Inside a robot's torso, four electronic units of 2.7 kg in all need one common carrier. Heights are above the steel base plate, and depths are from the carrier's middle. All units are centred in depth and fixed by M3 screws one above the other. On one side these sit at 116.5 and 343.5 mm (power supply) and 357 and 419 mm (encoder unit). On the other they sit at 127 and 289 mm (computer) and 302.5 and 413.5 mm (logic supply). Two M4 screws come up through the base plate, 18 mm to the first side and 60 mm to the front and rear. An M4 earth screw is needed 180 mm up and 69 mm to the rear. The carrier is lowered through a slot 166 mm deep that reaches 32 mm to the first side and 5 mm to the other. Transport brings shocks of 3 g. Twelve a year.

Units on both faces of one upright sheet use the space best, so the part is an L: a plate 426 mm high and 160 mm deep on a 30 mm foot. Both pass the slot with at least 3 mm to spare.

It is cut by laser from 4 mm 5052-H32 and bent once, at an inner radius equal to the thickness, which this soft alloy takes without cracking. Four millimetres also give the M3 and M4 screws enough thread, so no loose nuts are needed between the units.

In transport the units pull sideways with 2.7 × 3 × 9.81 = 80 N, about 0.25 m up, and the upright plate's own 0.73 kg with 21.5 N, 0.213 m up. That is 20 + 4.6 = 24.6 N m on a section modulus of 160 × 4²/6 = 427 mm³, or 58 MPa, three tenths of the alloy's yield. Bare metal gives the earth screw its contact.

CAD program (CadQuery, mm):

```python
"""Electronics rack.

The base plate's top is at z = 20, and the carrier's middle at x = 0, y = 210. The first side is toward +x, the rear toward +y.
"""

import cadquery as cq

HANDS = (-1, 1)

FOOT_SEAT = 20
RACK_EARTH = (279, 200)
RACK_SPAN_Y, RACK_TOP, RACK_FOOT, RACK_THICK, RACK_SCREWS = (130, 290), 446, 28, 4, [(18, 150), (18, 270)]
LUG = 12
LUG_SCREW = 3

# name, size, middle (y, z)
RACK_UNITS = [
    ("Drive supply", (215, 115, 40), (210, 250)),
    ("Measurement unit", (50, 110, 26), (210, 408)),
    ("Robot computer", (150, 120, 40), (210, 228)),
    ("Logic supply", (99, 97, 30), (210, 378)),
]


def rack_spots():
    return [(at[0], at[1] + hand * (size[0] + LUG) / 2) for _, size, at in RACK_UNITS for hand in HANDS]


def pierce(plane, spots, diameter, reach=8):
    """Pins for holes through a wall that lies within reach of the plane."""
    return plane.pushPoints(spots).circle(diameter / 2).extrude(reach, both=True)


y0, y1 = RACK_SPAN_Y
back, front = -RACK_THICK / 2, RACK_THICK / 2
middle = (y0 + y1) / 2

# Upright sheet with its foot toward +x
rack = (
    cq.Workplane("XZ", origin=(0, y1, 0))
    .polyline([
        (back, RACK_TOP),
        (back, FOOT_SEAT),
        (RACK_FOOT, FOOT_SEAT),
        (RACK_FOOT, FOOT_SEAT + RACK_THICK),
        (front, FOOT_SEAT + RACK_THICK),
        (front, RACK_TOP),
    ])
    .close()
    .extrude(y1 - y0)
)

# Bend: inner radius equal to the thickness
rack = (
    rack.edges(cq.selectors.NearestToPointSelector((front, middle, FOOT_SEAT + RACK_THICK)))
    .fillet(RACK_THICK)
)
rack = (
    rack.edges(cq.selectors.NearestToPointSelector((back, middle, FOOT_SEAT)))
    .fillet(2 * RACK_THICK)
)

# Unit screws, earth screw and foot screws
rack = (
    rack.cut(pierce(cq.Workplane("YZ"), rack_spots(), LUG_SCREW, RACK_THICK))
    .cut(pierce(cq.Workplane("YZ"), [RACK_EARTH], 4, RACK_THICK))
    .cut(pierce(cq.Workplane("XY", origin=(0, 0, FOOT_SEAT)), RACK_SCREWS, 4))
)

result = rack
```
